This is the upper fairing of a racing drone, seated on a flat main board. Datum: the board's top, on the centre line; -y is forward, +x left.

It covers:
- a camera 19 mm wide at y = -83, whose lens ring, 13.5 mm across and centred at z = 5.5, reaches y = -101.5;
- a bridge over the motor controllers at y = -52, 28 mm high, 64 mm wide over its feet;
- an aerial 35 mm high at (-14.5, -20);
- boards up to 36 mm wide from y = -16 to 49, 9.4 mm high with their screws. A USB plug enters from the left at y = 2.

At y = -29 an antenna jack with a 6.35 mm thread comes up. Its shoulder is at z = 36.4 and the antenna's nut starts at 38.6; neither may be strained. Four 2.2 mm tapping screws come 8 mm up through the board at (±22.2, -84) and (±13, 51.5). Warm air must leave at the tail.

Wind at 80 km/h presses with about 1 N. 2,000 a year.

The fairing carries only about 1 N of wind, so weight and knocks decide. PC-ABS is tough, and a 1.1 mm wall keeps the moulding light. The skin rises to a 42 mm hump over the tall parts and falls away to the tail.

Every opening forms where the mould's two halves meet, so no slide is needed. The lens has an arched notch, about 14.5 mm wide, that runs down to the rim. The USB opening, 12.5 mm wide at its top and 9.5 mm high, is also open at the rim. Four slots, 2 x 18 mm, let the warm air out at the tail.

At the jack the roof drops to a flat pad, 1.4 mm thick, with a 7.2 mm hole. It lies free between shoulder and nut, with 0.4 mm on each side, so tightening the antenna doesn't pull on the shell.

Four bosses take the screws, in holes 14 mm deep in front and 10 mm behind. Inside corners are rounded with 0.7 mm, and the bosses' roots with 0.35 mm. The gate enters a small land on the left wall, so the rim seats flat.

The model, in build123d:

```python
"""Canopy."""

import functools
import math
from build123d import *

FRAME_TOP = 38  # the board's top, which is z = 0 of the part; PILOT_Z and ANTENNA_Z are counted from 38 below it
TAPPING_PILOT = 1.8
CANOPY_WALL = 1.1
CORNER_R, ROOT_R = 0.7, 0.35  # radii of the inside corners, and of the bosses' roots
CANOPY = [
    (-100.5, 5, 4.5, 1.5, 3.5, 2.2, 2, 2.6, 2.8, 0),
    (-99.5, 11, 10, 2.5, 8, 4.5, 4.5, 6.2, 7, 0),
    (-97, 21, 19.5, 4.5, 15.5, 8.5, 8.5, 12, 13.5, 0),
    (-92, 30, 27.5, 7, 21.5, 13, 12, 18.5, 20, 0.5),
    (-85, 32.5, 28.5, 13, 21.5, 19, 13, 24.5, 25.5, 1),
    (-78, 33, 29.5, 20, 21.5, 24, 12.5, 29, 29.5, 1),
    (-70, 33.5, 30, 25.5, 21, 28, 11.5, 33, 32.5, 1),
    (-61, 34, 30, 29, 20.5, 31.5, 10, 36.5, 34.5, 1),
    (-48, 34, 29, 32, 19.5, 34.5, 8.5, 40, 37, 1),
    (-37, 34, 29, 32.5, 19, 36.5, 7.5, 41.5, 38.5, 1),
    (-29, 33.5, 29.5, 28, 19, 36.5, 7, 42, 39.5, 0.6),
    (-20, 32, 28.5, 21, 19, 35.5, 7, 42, 40.5, 0),
    (-8, 28, 25.5, 18, 18, 33, 7, 40.5, 40.5, 0),
    (5, 24.5, 23, 16, 17, 30, 7, 37.5, 38, 0),
    (30, 22.5, 21, 13, 16, 23, 7, 28, 29, 0),
    (50, 19, 18, 9, 14, 14.5, 6.5, 17.5, 18, 0),
    (59, 14, 13, 6, 10, 9.5, 5, 11.5, 12, 0),
    (63, 8, 7.5, 3.5, 5.5, 5.5, 3, 6.5, 6.8, 0),
    (64, 4, 3.7, 1.5, 3, 2.2, 1.5, 2.7, 2.8, 0),
]
BELLY = [  # the drone's lower shell, which this part doesn't use
    (-108, 27.5, 26, 25, 18.5, 30, 9, 33, 33.8, 1),
    (-92, 28, 26.5, 26, 19, 31, 9, 33.8, 34.5, 1),
    (-78, 28, 26.2, 26, 19.5, 32.3, 9, 34.7, 35, 0.7),
    (-66, 27.7, 25.5, 24.5, 19, 32, 9, 34.6, 35, 0.4),
    (-50, 26.3, 23.5, 22, 17.8, 30.2, 9, 33.2, 33.6, 0.1),
    (-33, 24, 21, 20, 16.7, 29, 9, 31.8, 32, 0),
    (-15, 22.7, 21, 20, 17, 27, 9, 29.3, 29.5, 0),
    (10, 22.5, 21.3, 24, 17.5, 31, 9, 33, 33.2, 0),
    (22, 22.6, 21.6, 25.5, 18, 32.3, 9, 34, 34.2, 0),
    (32, 22.7, 21.7, 24, 18.5, 30.3, 9, 32, 32.3, 0),
    (46, 21, 20, 22, 17, 27.5, 8.5, 29.5, 29.8, 0),
    (55, 16, 15, 15, 12, 21, 6, 23, 23.5, 0),
    (61, 9, 8.3, 7, 6.5, 10, 3.5, 11.5, 12, 0),
    (63, 4, 3.7, 1.5, 3, 2.2, 1.5, 2.7, 2.8, 0),
]
PILOT_Z = 43.5
PILOT_FRONT = -101.5
NOTCH_W = 14.6
ANTENNA_Y = -29
ANTENNA_Z = 76.6
SMA_HOLE, SMA_PAD_T, SMA_PLAY = 7.2, 1.4, 0.4  # the nut seats on the jack's end, and the canopy lies free between them
BOSS_D, CANOPY_BOSSES = 4.4, [(22.2, -84, 14, 0), (13, 51.5, 10, 30)]
VENT_W, CANOPY_VENTS = 2, (4, 4, 43, 18)  # count, pitch, y, length: the controllers' cooling air leaves here
GATE_LAND, GATE_LAND_AT = (0.6, 8, 1), (34.05, -45)  # a flat at the canopy's left rim, on which its gate is cut off
USB_PORT = (12.5, 9.5)  # width and height of the opening for a micro USB plug, in the canopy's left rim
FC_W = 36
FC_Y = 2
UP = (Align.CENTER, Align.CENTER, Align.MIN)


def both(points):
    """Points of the left side, and their mirror images."""
    return [(side * p[0], *p[1:]) for p in points for side in (-1, 1)]


def rounded(corners):
    """A face through corners (x, y, radius)."""
    with BuildSketch() as outline:
        Polygon(*[c[:2] for c in corners], align=None)
        for x, y, radius in corners:
            if radius:
                fillet(outline.vertices().sort_by_distance((x, y, 0))[0], radius)
    face = outline.sketch.face()
    return face if face.normal_at().Z > 0 else -face


CANOPY_SCREWS = [p[:2] for p in both(CANOPY_BOSSES)]


def even(rows, count):
    """Rows at even steps, on curves that pass through the given ones and never overshoot them."""
    steps = [math.hypot(b[0] - a[0], 1.5 * max(abs(v - u) for u, v in zip(a[1:], b[1:]))) for a, b in zip(rows, rows[1:])]
    rates = [[(v - u) / h for u, v in zip(a, b)] for a, b, h in zip(rows, rows[1:], steps)]
    slopes = [rates[0], *([2 * p * q / (p + q) if p * q > 0 else 0 for p, q in zip(a, b)] for a, b in zip(rates, rates[1:])), rates[-1]]
    out = []
    for i in range(count):
        s, k = i * sum(steps) / (count - 1), 0
        while k < len(steps) - 1 and s > steps[k]:
            s, k = s - steps[k], k + 1
        t, h = s / steps[k], steps[k]
        out.append([(1 + 2 * t) * (1 - t) ** 2 * a + t * (1 - t) ** 2 * h * p + t * t * (3 - 2 * t) * b + t * t * (t - 1) * h * q
                    for a, b, p, q in zip(rows[k], rows[k + 1], slopes[k], slopes[k + 1])])
    return out


def arch(points, sharp, foot):
    """One section of a shell: two cheeks from the rim to the creases, the top between them, and a base below the rim."""
    rim, crease, shoulder, ridge, middle = points
    other = lambda p: Vector(-p.X, p.Y, p.Z)
    low = rim + (rim - crease) * (foot / (crease.Z - rim.Z))
    rise, over = (crease - rim).normalized(), (shoulder - crease).normalized()
    blend = (rise * 2 + over).normalized()
    leave = (blend * (1 - sharp) + over * sharp).normalized() * (shoulder - crease).length
    reach = (blend * (1 - sharp) + rise * sharp).normalized() * ((crease - low).length / 4)
    cheek = [low, (low + crease) / 2, crease - reach, crease]
    top = [crease, shoulder, ridge, middle, other(ridge), other(shoulder), other(crease)]
    return Wire([Edge.make_bezier(*cheek),
                 Edge.make_spline(top, [leave, -other(leave)], parameters=[0, 1, 2, 2.8, 3.6, 4.6, 5.6], scale=False),
                 Edge.make_bezier(*map(other, cheek[::-1])), Edge.make_line(other(low), low)])


def eased(section):
    """The same section as one curve, with its creases rounded."""
    cheek, top = section.edges()[:2]
    half = [*((cheek @ u, 0.4 * (u - 1)) for u in (0, 0.25, 0.5, 0.7, 0.82, 0.91, 0.97)),
            *((top @ u, u) for u in (0.015, 0.04, 0.075, 0.125, 0.19, 0.26, 0.34, 0.42))]
    points, places = zip(*half, (top @ 0.5, 0.5), *((Vector(-p.X, p.Y, p.Z), 1 - u) for p, u in half[::-1]))
    return Wire([Edge.make_spline(list(points), parameters=list(places)), Edge.make_line(points[-1], points[0])])


def roots(room):
    """The edges that the last cut left on a shell's room: the inside corners of the shell."""
    return room.edges(Select.NEW).filter_by(lambda edge: edge.center().Z > 0.1)


@functools.cache
def dome(name, wall=0.0):
    """A shell's outer body, or with a wall the room inside, rising from z = 0 and reaching a little below it."""
    rows = even({"canopy": CANOPY, "belly": BELLY}[name], 40)
    net = [[Vector(x, r[0], z) for x, z in ((r[1], 0), r[2:4], r[4:6], r[6:8], (0, r[8]))] for r in rows]
    if wall:
        inner = []
        for k, row in enumerate(net):
            before, after, moved = net[max(k - 1, 0)], net[min(k + 1, len(net) - 1)], []
            chain = [row[0] * 2 - row[1], *row, Vector(-row[3].X, row[3].Y, row[3].Z)]
            for j, point in enumerate(row):
                a, b = ((side.cross(after[j] - before[j])).normalized() for side in (point - chain[j], chain[j + 2] - point))
                step = (a + b) * (wall / (1 + a.dot(b))) if j == 1 and rows[k][9] > 0.5 else (a + b).normalized() * wall
                moved.append(point + step)
            inner.append(moved)
        net, rows = inner[1:-1], rows[1:-1]
        for k in (0, -1):
            net[k] = [Vector(p.X, net[k][2].Y, p.Z) for p in net[k]]
    return Solid.make_loft([eased(arch(points, r[9], 1.5 + points[0].Z)) if wall else arch(points, r[9], 0.5) for points, r in zip(net, rows)])


def vents(count, pitch, y, length):
    with BuildPart() as slots:
        with BuildSketch(Plane.XY.offset(5)):
            with Locations((0, y)), GridLocations(pitch, 0, count, 1):
                SlotOverall(length, VENT_W, rotation=90)
        extrude(amount=40)
    return slots.part


@functools.cache
def canopy_bodies():
    """The canopy's skin with the antenna's seat, the room inside it with its bosses, and its windows."""
    seat, lens = ANTENNA_Z - SMA_PLAY - FRAME_TOP, PILOT_Z - FRAME_TOP
    outer, inner = dome("canopy"), dome("canopy", CANOPY_WALL)
    with BuildPart() as skin:
        add(outer)
        with Locations((0, ANTENNA_Y, seat)):
            Cone(5, 5.5, 6, align=UP, mode=Mode.SUBTRACT)
        with BuildSketch():
            with Locations(GATE_LAND_AT):
                Rectangle(*GATE_LAND[:2], align=(Align.MAX, Align.CENTER))
        extrude(amount=GATE_LAND[2], both=True)
    with BuildPart() as room:
        add(inner)
        with Locations((0, ANTENNA_Y, seat - SMA_PAD_T)):
            Cone(5.8, 7, 6, align=UP, mode=Mode.SUBTRACT)
        fillet(roots(room), CORNER_R)
        with Locations(*CANOPY_SCREWS):
            Cone(BOSS_D / 2, BOSS_D / 2 + 0.3, 30, align=UP, mode=Mode.SUBTRACT)
        fillet(roots(room), ROOT_R)
        for x, y, depth, _ in both(CANOPY_BOSSES):
            with Locations((x, y, -1)):
                Cone(TAPPING_PILOT / 2 + 0.05, TAPPING_PILOT / 2 - 0.07, depth + 1, align=UP)
    with BuildPart() as notch:
        with BuildSketch(Plane.XZ.offset(-PILOT_FRONT - 8)):
            with BuildLine():
                arc = ThreePointArc((NOTCH_W / 2 - 0.1, lens), (0, lens + NOTCH_W / 2 - 0.1), (0.1 - NOTCH_W / 2, lens))
                Polyline(arc @ 1, (-NOTCH_W / 2, -1), (NOTCH_W / 2, -1), arc @ 0)
            make_face()
        extrude(amount=10)
    with BuildPart() as jack:
        with Locations((0, ANTENNA_Y, seat - SMA_PAD_T - 1)):
            Cylinder(SMA_HOLE / 2, SMA_PAD_T + 2, align=UP)
    with BuildPart() as port:
        with BuildSketch(Plane.YZ.offset(FC_W / 2)):
            half, high = USB_PORT[0] / 2, USB_PORT[1]
            add(rounded([(FC_Y - half - 0.5, -1, 0), (FC_Y + half + 0.5, -1, 0), (FC_Y + half, high, 2), (FC_Y - half, high, 2)]))
        extrude(amount=12)
    return skin.part, room.part, [notch.part, vents(*CANOPY_VENTS), jack.part, port.part]


skin, room, windows = canopy_bodies()
with BuildPart() as part:
    add(skin)
    split(bisect_by=Plane.XY, keep=Keep.TOP)
    add(room, mode=Mode.SUBTRACT)
    for window in windows:
        add(window, mode=Mode.SUBTRACT)

result = part.part
```
